Each wheel of a skid-steered robot sits on a 25 mm axle and needs a hub, 160 a year, as light as the job allows, because people lift the vehicle. Measure along the axle from the face against which the wheel rests, outward positive. The wheel's disc is 5 mm thick, with a 38.3 mm centre hole and four 8.5 mm holes on a 64 mm circle, for M8. A bearing's inner ring, 33.7 mm across, ends at -33.7. The axle ends at +34.5, where a cap 35 mm across and an M10 screw clamp the hub against that ring. An 8 x 7 key lies from -27.5 to +12.5, its top 15.5 mm from the axis. If the partner wheel lifts, 58 N m pass through one hub, and the tyre's scrub adds up to 90 N m of bending. Mud and water reach it.

The hub must run true, pass 58 N m and stay light, so I turn it from 7075-T6 bar. Torque presses 58 / 0.0125 = 4.6 kN on the key's flank, about 32 x 3 mm: 48 MPa, which this alloy bears and soft aluminium would not for long.

The length runs from -33.7 to +36.5. It stands 2 mm proud of the axle, so the cap clamps the hub and not the shaft. A 38 mm nose centres the wheel with 0.3 mm of play. Bore, nose and wheel face are turned in one chucking, so that they share an axis.

The flange is 84 mm across and 8 mm thick, one diameter of thread for the four M8 holes. Inboard the barrel is 40 mm, which leaves 4.2 mm over the keyway. The keyway is broached right through, 15.8 mm from the axis, 0.3 above the key. Black anodising keeps off mud and water.

CAD program (build123d, mm):

```python
"""Hub."""

from build123d import *

TRACK = 568
WHEEL_Y = TRACK / 2
HULL_Y = 212
RIM_T = 2.5
STUD_R = 32
STUDS = 4
HUB_NOSE, HUB_BARREL, HUB_FLANGE, HUB_FLANGE_T, HUB_END = 38, 40, 84, 8, 318
AXLE_D = 25
KEY_W = 8
KEYWAY_TOP = 15.8
UNIT_RING_Z = (1.7, 35.8)
HUB_START = HULL_Y + UNIT_RING_Z[1]
BELOW = (Align.CENTER, Align.CENTER, Align.MAX)
CUT = Mode.SUBTRACT


def sunk(places, depth):
    return [p * Pos(0, 0, -depth) for p in places]


def span(centre, size):
    return (centre - size / 2, centre + size / 2)


def circle_of(radius, count, start, z):
    return [Rot(0, 0, start + k * 360 / count) * Pos(radius, 0, z) for k in range(count)]


STUD_HOLES = circle_of(STUD_R, STUDS, 45, RIM_T)
HUB_TAPS = sunk(STUD_HOLES, RIM_T)


def block(x, y, z, mode=Mode.ADD):
    with Locations((sum(x) / 2, sum(y) / 2, sum(z) / 2)):
        Box(abs(x[1] - x[0]), abs(y[1] - y[0]), abs(z[1] - z[0]), mode=mode)


def bosses(places, d, depth, mode=Mode.ADD):
    with Locations(*places):
        Cylinder(d / 2, depth, align=BELOW, mode=mode)


def holes(places, d, depth):
    bosses(places, d, depth, CUT)


def turned(*points):
    """Half a section (r, z), to revolve about z."""
    with BuildSketch(Plane.XZ) as half:
        Polygon(*points, align=None)
    return half.sketch


def hub_section():
    """(r, z) from the inboard face to the nose; z = 0 is the face that carries the rim."""
    start, end, barrel, flange, nose = HUB_START - WHEEL_Y + RIM_T, HUB_END - WHEEL_Y + RIM_T, HUB_BARREL / 2, HUB_FLANGE / 2, HUB_NOSE / 2
    return [(barrel - 1, start), (barrel, start + 1), (barrel, -HUB_FLANGE_T), (flange - 0.5, -HUB_FLANGE_T), (flange, 0.5 - HUB_FLANGE_T),
            (flange, -0.5), (flange - 0.5, 0), (nose, 0), (nose, end - 1), (nose - 1, end)]


section, bore = hub_section(), AXLE_D / 2
start, end = section[0][1], section[-1][1]
with BuildPart() as hub:
    revolve(turned(*section, (bore + 0.5, end), (bore, end - 0.5), (bore, start + 0.5), (bore + 0.5, start)), Axis.Z)
    block((0, KEYWAY_TOP), span(0, KEY_W), (start, end), CUT)
    holes(HUB_TAPS, 8, HUB_FLANGE_T)  # M8

result = hub.part
```
